Inside a pool robot's hinged hood, a liner must carry foam for about 1 N of lift and keep the debris basket seated when the hood is shut. Take x forward from mid-wheelbase and z from the floor. Four 2.9 mm screws go up through it and the floors of the hood's wells into bosses on the hood's trim. The wells' undersides are at z = 211.7 (x = -43, y = ±97) and z = 188.3 (x = -110, y = ±93). The hood's ledge lies 4.5 mm under an arch of 248 mm radius that peaks at z = 232, x = 5. The basket's top passes z = 172.6 at x = -85.75 and rises forward at 17 degrees. Its handle, 11 x 89 mm, tops out at x = -92.8, z = 195.5. One foam block, 74 x 170 mm and up to 7 mm thick, goes above the liner, and two 6 mm side pads go beneath. In front the liner must clear the fixed deck, whose curved rim reaches back to x = -32.4 on the centre line. It's under water and out of the sun. Volume: 20,000 a year.

Shade and light loads allow ABS, and a tray with ribs, rim and screw seats is a natural injection moulding. The walls are 2.2 mm.

The floor slopes at 18 degrees, nearly parallel to the basket's top, and leaves the space under the arch for foam. Over the basket's handle it has a sunk field 7 mm deep. That leaves about 0.6 mm above the handle, so the shut hood keeps the basket down without being held open by it. The foam block lies on the back of this field, under the arch.

A rim 4 mm high frames the underside and locates the glued side pads. Ribs run out from the edge under the hood at the sides and tail. The two front screws sit in recesses. The two at the tail go through long lugs, each braced to the floor by two gussets. All four are driven from below, before the hood is mounted.

CAD program (build123d, mm):

```python
"""Hood liner."""

import functools
import math
from build123d import *

DRAFT = 0.6
SIDES = (-1, 1)  # right, left
CROWN_X, CROWN_TOP, CROWN_R, CAMBER_R = 5, 232, 248, 2500  # the top's radii, lengthwise and across
LEDGE_UNDER = -4.5
DECK_LINE = (94, 19, 115, 84, 900, -30.5, 250, 55, 22)
LINER_LINE = (108, -55, 700, -30, 3000, -124, 560, 12, 24)
HOOD_WELLS = [(x, s * y) for s in SIDES for x, y in ((-43, 97), (-110, 93))]
LINER_WELLS, LUG_WELLS = HOOD_WELLS[::2], HOOD_WELLS[1::2]
WELL_DEEP, WELL_FLOOR = 11.5, 2.2
LINER_X, LINER_Z, LINER_TILT, LINER_WALL = -80, 193, 18, 2.2
LINER_RIM, LUG_LONG, SIDE_RIBS, TAIL_RIBS = 4, 12, (-54, -72, -88), (36, 58, 76)
FIELD_BACK, FIELD_FRONT, FIELD_HALF, FIELD_DEEP = -32, 28, 49, 7  # the liner's sunk field, over the basket's handle


def lean(depth, draft=DRAFT):
    """How far a drafted wall moves over that depth."""
    return abs(depth) * math.tan(math.radians(draft))


def rod(d, z0, z1, at=(0, 0), draft=DRAFT):
    """A round post or hole, d across at z0 and narrower toward z1."""
    plane = Plane((*at, z0), x_dir=(1, 0, 0), z_dir=(0, 0, math.copysign(1, z1 - z0)))
    if draft:
        return Solid.make_cone(d / 2, d / 2 - lean(z1 - z0, draft), abs(z1 - z0), plane)
    return Solid.make_cylinder(d / 2, abs(z1 - z0), plane)


def drawn(sketch, z0, z1, draft=DRAFT):
    """The sketch at z0, drawn out to z1 and narrowing on the way."""
    solid = Solid.extrude(sketch.face().moved(Pos(0, 0, z0)), Vector(0, 0, z1 - z0))
    walls = [face for face in solid.faces() if abs(face.normal_at().Z) < 0.5]
    return solid.draft(walls, Plane((0, 0, z0), z_dir=(0, 0, z1 - z0)), draft) if draft else solid


def slab(x0, x1, y0, y1, z0, z1, r=0, draft=DRAFT):
    """A block with that plan at z0, narrowing toward z1."""
    with BuildSketch() as plan:
        with Locations(((x0 + x1) / 2, (y0 + y1) / 2)):
            Rectangle(abs(x1 - x0), abs(y1 - y0))
        if r:
            fillet(plan.vertices(), r)
    return drawn(plan.sketch, z0, z1, draft)


def block(x0, x1, y0, y1, z0, z1):
    return Solid.make_box(abs(x1 - x0), abs(y1 - y0), abs(z1 - z0), Plane((min(x0, x1), min(y0, y1), min(z0, z1))))


def outline(points):
    return Face(Wire.make_polygon(points))


def across(points, y0, y1):
    """A side profile of (x, z) points, run straight from y0 to y1."""
    return Solid.extrude(outline([(x, y0, z) for x, z in points]), Vector(0, y1 - y0, 0))


def athwart(points, x0, x1):
    """A cross profile of (y, z) points, run straight from x0 to x1."""
    return Solid.extrude(outline([(x0, y, z) for y, z in points]), Vector(x1 - x0, 0, 0))


def both_sides(*shapes):
    return [*shapes, *(shape.mirror(Plane.XZ) for shape in shapes)]


def tilted(x, z, angle):
    """A frame on the centre plane whose z leans toward the nose."""
    return Pos(x, 0, z) * Rot(0, angle, 0)


LINER_AT = tilted(LINER_X, LINER_Z, -LINER_TILT)


def crown_height(x, y, lift=0):
    return CROWN_TOP - CAMBER_R + math.sqrt((CAMBER_R - CROWN_R + math.sqrt((CROWN_R + lift) ** 2 - (x - CROWN_X) ** 2)) ** 2 - y ** 2)


@functools.cache
def crown(lift=0):
    """All that lies under the arched top, raised by lift."""
    with BuildPart() as barrel:
        with BuildSketch(Plane.XZ):
            with BuildLine():
                arc = CenterArc((0, CAMBER_R - CROWN_R), CROWN_R + lift, 20, 140)
                Line(arc @ 1, arc @ 0)
            make_face()
        revolve(axis=Axis.X, revolution_arc=9)
    return barrel.part.solid().moved(Pos(CROWN_X, 0, CROWN_TOP - CAMBER_R) * Rot(-4.5, 0, 0))


def oval(line, grow=0):
    """A plan of four long arcs with round corners."""
    half, widest, side_r, nose, nose_r, tail, tail_r, front, back = line
    with BuildSketch() as plan:
        with Locations(Location((nose - nose_r, 0), 180)):
            Circle(nose_r + grow)
        with Locations((tail + tail_r, 0)):
            Circle(tail_r + grow, mode=Mode.INTERSECT)
        for side in SIDES:
            with Locations(Location((widest, side * (half - side_r)), -90 * side)):
                Circle(side_r + grow, mode=Mode.INTERSECT)
        fillet(plan.vertices().sort_by(Axis.X)[-2:], front + grow)
        fillet(plan.vertices().sort_by(Axis.X)[:2], back + grow)
    return plan.sketch


def well_face(at):
    """The height at which the trim's boss stands in the hood's well."""
    return round(crown_height(*at) - WELL_DEEP, 1)


def liner_floor(lift):
    return block(-100, 100, -150, 150, -60, lift).moved(LINER_AT)


def liner_height(x):
    return LINER_Z + (x - LINER_X) * math.tan(math.radians(LINER_TILT))


def liner_field(wall=0):
    """The sunk field, or with wall the boss that it makes inside the liner."""
    return slab(FIELD_BACK - wall, FIELD_FRONT + wall, -FIELD_HALF - wall, FIELD_HALF + wall, -1, FIELD_DEEP + wall, r=8 + wall,
                draft=22).moved(LINER_AT)


def liner_seat(at):
    """The face for a screw's head; at the tail it lies 2 deep in the end of a long lug."""
    return well_face(at) - 2 * WELL_FLOOR - LUG_LONG * (at in LUG_WELLS)


def liner_plan(inset=0):
    """The liner's walls, or with an inset what lies within them."""
    return drawn(oval(LINER_LINE, -inset), 226, 165, 1) - drawn(oval(DECK_LINE, 7 + inset), 165, 230, 1)


def liner_recess():
    """What the rim stands round: the floor with the pads, and the sunk field."""
    within = drawn(oval(LINER_LINE, -LINER_WALL - 1.8), 226, 165, -0.6) - drawn(oval(DECK_LINE, 6.6 + LINER_WALL), 165, 230, -0.6)
    return (within & liner_floor(0)) + (liner_field() - liner_floor(-0.5))


def liner_ribs():
    """On the left: gussets from the liner's edge out under the hood, and from the long lug up to the floor."""
    under = liner_height
    ribs = [slab(x - 1, x + 1, 100, 125, 226, 170) & athwart([(104, under(x) - 2), (108, under(x) - 2), (119, under(x) + 9), (119, 226), (104, 226)], -130, 0)
            for x in SIDE_RIBS]
    for y in TAIL_RIBS:
        x = LINER_LINE[5] + y ** 2 / (2 * LINER_LINE[6])
        ribs.append(slab(-135, -110, y - 1, y + 1, 205, 170)
                    & across([(x + 2, under(x) - 3), (x, under(x) - 3), (x - 5, under(x) + 7), (x - 5, 205), (x + 2, 205)], 0, 120))
    lug = LUG_WELLS[-1]
    gusset = slab(0, 12, -0.9, 0.9, 188, 165) & across([(0, liner_seat(lug)), (4, liner_seat(lug)), (11, 184), (11, 188), (0, 188)], -5, 5)
    return ribs + [gusset.moved(Pos(*lug) * Rot(0, 0, turn)) & liner_floor(1) for turn in (40, -110)]


@functools.cache
def make_hood_liner():
    """A tray with a raised rim, edge ribs, and two long lugs at the tail."""
    with BuildPart() as liner:
        add(liner_plan() - [liner_floor(-LINER_RIM), liner_recess()])
        add(both_sides(*liner_ribs()))
        add(crown(LEDGE_UNDER - 0.6), mode=Mode.INTERSECT)
        with BuildPart(mode=Mode.SUBTRACT):
            add(liner_plan(LINER_WALL))
            add([liner_floor(LINER_WALL), liner_field(LINER_WALL)]
                + both_sides(slab(-130, -30, 69, 70.8, 175, 225) & liner_floor(7)), mode=Mode.SUBTRACT)
            add([rod(12.4, 175, well_face(at) - WELL_FLOOR, at) for at in LINER_WELLS], mode=Mode.SUBTRACT)
        add([rod(13, 230, well_face(at) - WELL_FLOOR, at) for at in LUG_WELLS], mode=Mode.SUBTRACT)
        add([rod(9.4, liner_height(at[0]) + LINER_WALL / 2, end, at, 1) for at in LUG_WELLS for end in (well_face(at) - WELL_FLOOR, liner_seat(at) - 2)])
        add([rod(7.6, 175, liner_seat(at), at) for at in LINER_WELLS] + [rod(6.2, liner_seat(at) - 3, liner_seat(at), at, 2) for at in LUG_WELLS]
            + [rod(3.3, liner_seat(at) - 1, well_face(at), at, -DRAFT) for at in HOOD_WELLS], mode=Mode.SUBTRACT)
    return liner.part


result = make_hood_liner()
```
